- Make 300 a year of the left side rail of a shipping guard. It shields a wafer robot's ceramic blade from the side and from below, and carries the guard's cover.
- Datum: centre of the robot arm's face; x toward the blade tips, y left, z up, in mm.
- Hand: side land at y 82, z 4.5 to 12.5, with M4 threads at x 47 and 124 and blind holes of 4.2 at x 57 and 113, all at z 8.5.
- Cover: underside at z 35, M6 screws at x 54 and 215.5, y 58.5.
- Blade: to x 416 and y 75, z 9 to 13.8. Metal stays 3 clear.
- Foam, 26 wide from y 49.5, lines the rail above and below the blade, x 228 to 402.
- An end plate at x 420.5 can be knocked rearward and mustn't reach the blade.
- The arm's mounting disc, radius 32, and all space below z 0 stay free.
- The rail comes off sideways, and mustn't drop once unscrewed.
- Shock: 15 g on a 3.4 kg pack, half per rail, 250 N. Rail mass: 0.8 kg at most.

A C-section open toward the blade shields it from two sides, carries the cover on top, and can still be drawn off sideways. It is laser-cut and folded from DC01, a mild steel that bends easily to the 2 mm inside radius, then yellow zinc-plated.

The sheet is 1.5 mm: 145 x 382.5 x 1.5 mm of steel weighs 0.65 kg. At 2 mm it would weigh 0.87 kg, over the limit.

The foot runs in to y 3, under the blade. The top flange ends at y 49, just enough to back the foam, and has 8.7 mm holes for M6 clinch nuts. The rear end, at x 37, clears the arm's disc by 5 mm. The front end, at x 419.5, stops a knocked end plate 3.5 mm before the blade.

Two M4 screws at 2 kN each hold 2 x 2,000 x 0.15 = 600 N by friction, against 250 N near them; the twist from a load further forward is to be tested. Two holes between them take 4 mm clinch pins, which carry the unscrewed rail.

The model, in CadQuery:

```python
"""Left rail.

Here x counts from the rail's rear end, 37 forward of the datum; y and z count from the datum.
"""

import cadquery as cq

CLEAR = {1.6: 1.8, 2: 2.2, 2.5: 2.9, 3: 3.4, 4: 4.5}
CLINCH = {4: (7.9, 2, 5.4), 6: (11, 4, 8.7)}  # body, height, hole
FLANGE_T = 4
LEVEL_GAP = 0.5
BASE_Z = FLANGE_T + LEVEL_GAP
BASE_T = 8
LAND_Y = 82
LAND_Z = BASE_Z + BASE_T / 2
RAIL_SCREW_XS = (47, 124)
PIN_XS = (57, 113)
PIN_SHANK_D = 4.5
SHEET = 1.5
BEND_R = 2
CORNER_R = 3  # of the flanges' free corners
GUARD_TOP = 36.5
GUARD_SCREW_XS, GUARD_SCREW_Y = (54, 215.5), 58.5
BRACKET_X1 = 422
RAIL_X0, RAIL_TOP_Y, RAIL_FOOT_Y = 37, 49, 3  # its rear end and its flanges' edges
BRACKET_HOME = 1  # pushed on so far, the bracket meets the rails, 3.5 short of the blade
RAIL_X1 = BRACKET_X1 - SHEET - BRACKET_HOME
RAIL_Y = LAND_Y + SHEET  # outside of the web
RAIL_H = GUARD_TOP - SHEET

section = [
    (RAIL_FOOT_Y, 0),
    (RAIL_Y, 0),
    (RAIL_Y, RAIL_H),
    (RAIL_TOP_Y, RAIL_H),
    (RAIL_TOP_Y, RAIL_H - SHEET),
    (LAND_Y, RAIL_H - SHEET),
    (LAND_Y, SHEET),
    (RAIL_FOOT_Y, SHEET),
]
rail = (
    cq.Workplane("YZ")
    .polyline(section)
    .close()
    .extrude(RAIL_X1 - RAIL_X0)
    # inside, then outside of the bends
    .edges("|X and >>Y[-2]").fillet(BEND_R)
    .edges("|X and >Y").fillet(BEND_R + SHEET)
    .edges("|Z").filter(lambda e: e.Center().y < GUARD_SCREW_Y).fillet(CORNER_R)
)

# for M6 clinch nuts
rail = (
    rail.copyWorkplane(cq.Workplane("XY", origin=(-RAIL_X0, 0, RAIL_H)))
    .pushPoints([(x, GUARD_SCREW_Y) for x in GUARD_SCREW_XS])
    .hole(CLINCH[6][2], SHEET)
)

for xs, diameter in ((PIN_XS, PIN_SHANK_D), (RAIL_SCREW_XS, CLEAR[4])):  # for clinch pins and screws
    rail = (
        rail.copyWorkplane(cq.Workplane("ZX", origin=(-RAIL_X0, RAIL_Y, 0)))
        .pushPoints([(LAND_Z, x) for x in xs])
        .hole(diameter, SHEET)
    )

result = rail
```
